Frame for the charging socket of a toy's battery block. It closes the gap between the socket and a larger window in the wall.

Measured from the block's middle and underside, with the wall toward +x:
- The window is 11 x 5.3 with corners of 2.1, centred at z = 10. The wall is 1.5 thick, with its outer face at x = 19.8.
- The USB Type-C socket has a shell of 8.94 x 3.26, centred in the window, with its front at x = 19.4.
- The socket is already soldered to its board. It arrives after this part, tilted, from inside and below.
- Once in place, the board lies level from z = 7.5 to 8.3, with its edge at x = 17.4.
- The board takes the plug's force; this part only guides and covers.
- The part is fitted from inside and must not come out through the window.
- Indoor use by small children; 50,000 a year.

There is little room for material: an opening with 0.12 of play round the shell, 9.18 x 3.5, leaves a frame only about 0.9 thick. Nylon flows into so thin a ring and stays tough there, so I mould it in PA6.

The frame is a nose 0.04 larger than the window, pressed in and flush outside. The socket's front ends about 0.4 behind that face, so the metal shell doesn't stand out.

A flange 1.3 thick behind the wall keeps the part from being pulled out. A closed flange would block the socket on its way up, so it is cut open below and left as an arch over the top and down both sides. The rear edge of the opening flares out over 0.3, which leads the tilted shell in. All of it draws in a two-plate mould.

CAD program (CadQuery, mm):

```python
"""Port insert. Its flange is open below, where the socket comes in."""

import math
import cadquery as cq

PITCH = 20  # stud to stud, and the height of a brick
HALF = PITCH / 2
PLAY = 0.2  # a brick is so much smaller than its place on the grid
FACE = PITCH - PLAY / 2  # middle of a 2 x 2 brick to its side
DRAFT = 0.7
SLOPE = math.tan(math.radians(DRAFT))
LEAD_IN = 0.3
WINDOW = (11, 5.3, 2.1)  # wide, high, corner
WINDOW_Z = HALF
BOARD_Z, BOARD_T = 7.5, 0.8
BOARD_TOP = BOARD_Z + BOARD_T
INSERT_FACE = FACE - WINDOW_Z * SLOPE
FLANGE_X, FLANGE_T = 18.15, 1.2
FLANGE_SEAT = 18.25  # a flange that lies on the wall reaches so far
FLANGE_Z = (BOARD_TOP + 0.1, 14.2)
FLANGE_LAP = 1.2
INSERT_TIGHT = 0.04
USB_SHELL = (8.94, 3.26)
USB_PLAY = 0.24  # in the port's insert


def wall_plane(x, z=WINDOW_Z):
    """A workplane at a module's +x wall that looks outward; its y is the module's z."""
    return cq.Workplane(cq.Plane(origin=(x, 0, z), xDir=(0, 1, 0), normal=(1, 0, 0)))


def rounded_rect(wide, high, corner):
    """A sketch of a rectangle with round corners."""
    return cq.Sketch().rect(wide, high).vertices().fillet(corner)


def window_insert(seat=FLANGE_SEAT):
    """An insert in the +x window, in the module's coordinates: a nose that fills the window, and a flange behind the wall.
    The board's edge stands 0.75 behind the nose. The press fit holds the insert flush, and the board stops it if it is pushed in so far."""
    wide, high, corner = WINDOW
    nose = (
        wall_plane(FLANGE_X)
        .placeSketch(rounded_rect(wide + INSERT_TIGHT, high + INSERT_TIGHT, corner + INSERT_TIGHT / 2))
        .extrude(INSERT_FACE - FLANGE_X)
    )
    flange = (
        wall_plane(FLANGE_X - FLANGE_T, sum(FLANGE_Z) / 2)
        .placeSketch(rounded_rect(wide + 2 * FLANGE_LAP, FLANGE_Z[1] - FLANGE_Z[0], LEAD_IN))
        .extrude(seat - FLANGE_X + FLANGE_T)
    )
    return nose.union(flange)


wide, high = (size + USB_PLAY for size in USB_SHELL)
corner = 0.4 * high
socket = (
    wall_plane(FLANGE_X, WINDOW_Z + high / 2 + LEAD_IN)
    .center(0, -WINDOW_Z / 2)
    .rect(wide + 2 * LEAD_IN, WINDOW_Z)
    .extrude(-FLANGE_T)
)
opening = (
    wall_plane(FLANGE_X)
    .placeSketch(rounded_rect(wide, high, corner))
    .extrude(INSERT_FACE - FLANGE_X)
)
flare = LEAD_IN * math.tan(math.radians(30))
lead_in = (
    wall_plane(FLANGE_X)
    .placeSketch(rounded_rect(wide + 2 * flare, high + 2 * flare, corner + flare))
    .extrude(LEAD_IN, taper=30)
)

result = window_insert().cut(socket).cut(opening).cut(lead_in)
```
